The regulator's EPDM diaphragm is too soft to carry pressure alone; please design its reinforcement. The rubber will be moulded on to it, 1.2 mm thick in all.

Heights are from the top of the piston that backs the centre. The piston is 110 mm across with a 5 mm edge radius. Round it is a 130 mm chamber wall, whose top edge, rounded to 3 mm, lies at +2.4. At the centre a 29 mm collar passes through. At the rim the rubber ends in a clamped bead from 140 to 148 mm.

The piston moves 15 mm down from here, and the diaphragm must roll with it without stretching. Pressure comes from above: 350 kPa in use, but 16 bar if the valve is filled wrongly. Water from -5 to 105 °C; 1,500 a year.

Pressure tries to burst the fold between piston and wall. At its mean radius of about 4.3 mm, 16 bar pulls with 1.6 × 4.3 = 7 N per mm of width. Woven aramid, 0.3 mm thick, takes that pull with little stretch. It lies on the underside, the low-pressure side, so that water presses the rubber on to the cloth.

The cloth is preformed hot to the rolling shape, then trimmed and punched. The fold hangs 17 mm below the piston's top, with a 4.9 mm radius in the 10 mm gap. When the piston sinks by 15, the fold follows by half of that, and 9.5 mm remain: about what the piston's edge and the fold's own radius use up.

Along the pull the cloth must hardly stretch, but round the piston it has to. As 7.5 mm of it rolls through the fold, a ring of cloth goes from about 113 to 127 mm across, 12% more. Para-aramid yarn breaks at about 4%, so a plain, tight cloth won't do: order a stretch weave for rolling diaphragms that still gives 15% round the fold after preforming.

The 30 mm centre hole clears the collar. The outer edge ends at 144 mm, in the middle of the bead, so the clamped rim holds the cloth too.

The model, in CadQuery:

```python
"""Diaphragm fabric. Woven aramid on the low-pressure side; the fold pulls on it with 7 N/mm at 16 bar."""

import cadquery as cq

CHAMBER_D = 130
SUPPORT_Z = 78.5
COLLAR_D = 29
PISTON_D = 110
PISTON_EDGE = 5
PLATE_T = 2
SKIN = 1.2
FABRIC_T = 0.3
FOLD_DEEP = 17
FOLD_R = 4.9
BEAD = (140, 148)
LIP_EDGE = 3
EYE_CLAMPED = 1.6
PISTON_Z = SUPPORT_Z - PLATE_T - EYE_CLAMPED


def section(*corners):
    """The half section of a round piece, from corners (diameter, height); a third number rounds the corner."""
    points = [(d / 2, z) for d, z, *_ in corners]
    sketch = cq.Sketch().polygon([*points, points[0]])
    for d, z, radius in (corner for corner in corners if len(corner) > 2):
        sketch = sketch.vertices(cq.selectors.NearestToPointSelector((d / 2, z, 0))).fillet(radius).reset()
    return sketch


def diaphragm_layer(t, start=COLLAR_D + 1, end=sum(BEAD) / 2):
    """From the piston's top over the fold and the body's lip into the bead, t above the underside."""
    lip, inner, outer = SUPPORT_Z - SKIN - PISTON_Z + t, PISTON_D + 2 * t, CHAMBER_D - 2 * t
    return [(start, t), (inner, t, PISTON_EDGE + t), (inner, t - FOLD_DEEP, FOLD_R - t), (outer, t - FOLD_DEEP, FOLD_R - t),
            (outer, lip, LIP_EDGE + t), (end, lip)]


fabric = (
    cq.Workplane("XZ")
    .placeSketch(section(*diaphragm_layer(0), *diaphragm_layer(FABRIC_T)[::-1]))
    .revolve(360, (0, 0, 0), (0, 1, 0))
)

result = fabric
```
